Between the hinge and the foot of a drone's landing leg runs a straight strut, splayed 13° outwards. Its upper end goes 45.5 mm into a socket with a 25.2 mm bore, its lower end 32 mm into a seat of 25.3 mm; the two floors are 207.5 mm apart. An M3 bolt crosses each joint from the side, 35.5 mm from the upper floor and 22 mm from the lower. A landing puts 73 N on the foot, up to 220 mm ahead of or behind the strut. The leg is swung up in flight, so its mass counts. It meets damp grass and gravel. Yearly quantity: 600.

The worst load is a landing on the foot's end: 73 N x 220 mm = 16 N m of fore-and-aft bending. A drawn 7075 tube, 25 mm outside with a 0.6 wall, has a section modulus of 274 mm³ and sees about 60 MPa, far below its yield. It weighs some 27 g.

It is sawn to 207.5 mm, so that it stands on both floors and the bolts don't carry the landing's thrust. As the leg is splayed, a landing on the foot's end also twists the tube, by 16 N m x sin 13° = 3.6 N m. The bolts hold that, with at most 150 N on each wall of the tube: about 80 MPa on 3 x 0.6 mm, again far below yield. The two cross holes are 3.2 mm and run from side to side. There they lie in the middle of the section for fore-and-aft bending, where that stress is lowest. Anodising protects the thin wall.

CAD program (build123d, mm):

```python
"""Leg tube. z = 0 is its upper end, and z runs down the leg; x runs from side to side."""

from build123d import *

CLEAR = {2: 2.2, 2.5: 2.7, 3: 3.2, 4: 4.3}
TUBE_WALL = 0.6
LEG_LENGTH = 236
LEG_D = 25
SOCKET_LENGTH = 50
SOCKET_FLOOR = 4.5
SOCKET_BOLT = 10
TEE_FLOOR = 12
TEE_BOLT = 34
KNUCKLE_FOOT = 12
LEG_TUBE = LEG_LENGTH - KNUCKLE_FOOT - SOCKET_FLOOR - TEE_FLOOR


def at(point, z=(0, 0, 1), x=None):
    """A place whose z axis points that way."""
    return Location(Plane(point, x or ((0, 1, 0) if abs(z[0]) > 0.9 else (1, 0, 0)), z))


def ring(outer, inner, height):
    with BuildPart() as part:
        with BuildSketch():
            Circle(outer / 2)
            Circle(inner / 2, mode=Mode.SUBTRACT)
        extrude(amount=height)
    return part.part


LEG_HOLES = (SOCKET_LENGTH - SOCKET_FLOOR - SOCKET_BOLT, LEG_TUBE - TEE_BOLT + TEE_FLOOR)

with BuildPart() as tube:
    add(ring(LEG_D, LEG_D - 2 * TUBE_WALL, LEG_TUBE))
    with Locations(*[at((0, 0, z), (1, 0, 0)) for z in LEG_HOLES]):
        Hole(CLEAR[3] / 2)

result = tube.part
```
